A lifting ram hangs between two brackets on a pair of stub pivots, and 50 of these stubs are needed a year. From the bracket's outer face, its 40 mm bore is 20 mm deep, a bronze bush of 40 mm bore in the ram's block runs from 22.5 to 48.5 mm, and the ram's barrel begins at 50.5 mm; the bracket's nearest edge is 48 mm from the axis. Each stub takes 15.6 kN across its axis while the ram swings 73°, must neither turn nor creep out, and has to bring grease to the bush from outside, in dust and heat.

The barrel stands in the way of a through pin, so each side gets its own stub, put in from outside. A shank of 46 mm reaches most of the bush and stops 4.5 mm short of the barrel.

The load sits about 14 mm beyond the bracket. That bends the 39.94 mm shank with 15.6 × 14 = 220 N m, or 35 MPa, so stiffness and wear matter more than strength. 42CrMo4 gives a harder running surface than plain structural steel.

A flange of 84 mm diameter and 10 mm thickness lies on the bracket inside its edge. Four M8 screws on a 64 mm circle stop the pin turning and keep it in.

A 5 mm hole runs the full length, with an M8 thread for a nipple at the outer end. Grease comes out at the pin's tip, just short of the bush's inner end. Everything is round or drilled, so the part is turned from bar.

The model, in FreeCAD:

```python
"""Trunnion pin."""

import FreeCAD as App
import Part
from FreeCAD import Vector
from math import cos, radians, sin

PITCH = {3: 0.5, 4: 0.7, 5: 0.8, 6: 1, 8: 1.25, 10: 1.5, 12: 1.75, 14: 1.5, 16: 2, 20: 2.5, 24: 3, 27: 1.5}
TAP_DRILL = {d: round(d - pitch, 1) for d, pitch in PITCH.items()}
CLEAR = {3: 3.4, 4: 4.5, 5: 5.5, 6: 6.6, 8: 9, 10: 11, 12: 13.5, 16: 17.5, 20: 22, 24: 26}
RUN = 0.06
Z = Vector(0, 0, 1)
PLATE = 20
PIN_D = 40
GREASE_WAY = 5
TRUNNION_SCREW_R = 32


def polar(r, angle, z):
    return Vector(r * cos(radians(angle)), r * sin(radians(angle)), z)


def circle_of(count, r, start, z):
    return [polar(r, start + 360 * k / count, z) for k in range(count)]


def turn(points):
    """Revolves a half section, given as (radius, z), about Z."""
    section = Part.makePolygon([Vector(x, 0, z) for x, z in points + points[:1]])
    return Part.Face(section).revolve(Vector(0, 0, 0), Z, 360)


def drill(shape, places, along, d, depth, blind=False):
    """Holes from these places; a blind one ends in the drill's point."""
    for p in places:
        shape = shape.cut(Part.makeCylinder(d / 2, depth, p, along))
        if blind:
            shape = shape.cut(Part.makeCone(d / 2, 0, 0.3 * d, p + along * depth, along))
    return shape


def tap(shape, places, along, d, depth):
    """Blind tapped holes, drilled three pitches deeper than the thread."""
    shape = drill(shape, places, along, TAP_DRILL[d], depth + 3 * PITCH[d], blind=True)
    return drill(shape, places, along, d, depth)


r, length = (PIN_D - RUN) / 2, PLATE + 26
piece = turn([(0, -10), (41, -10), (42, -9), (42, 0), (r, 0), (r, length - 1), (r - 1, length), (0, length)])
piece = drill(piece, circle_of(4, TRUNNION_SCREW_R, 45, -10), Z, CLEAR[8], 10)
piece = tap(piece, [Vector(0, 0, -10)], Z, 8, 10)
piece = drill(piece, [Vector(0, 0, 0)], Z, GREASE_WAY, length)

result = piece
Part.show(result)
```
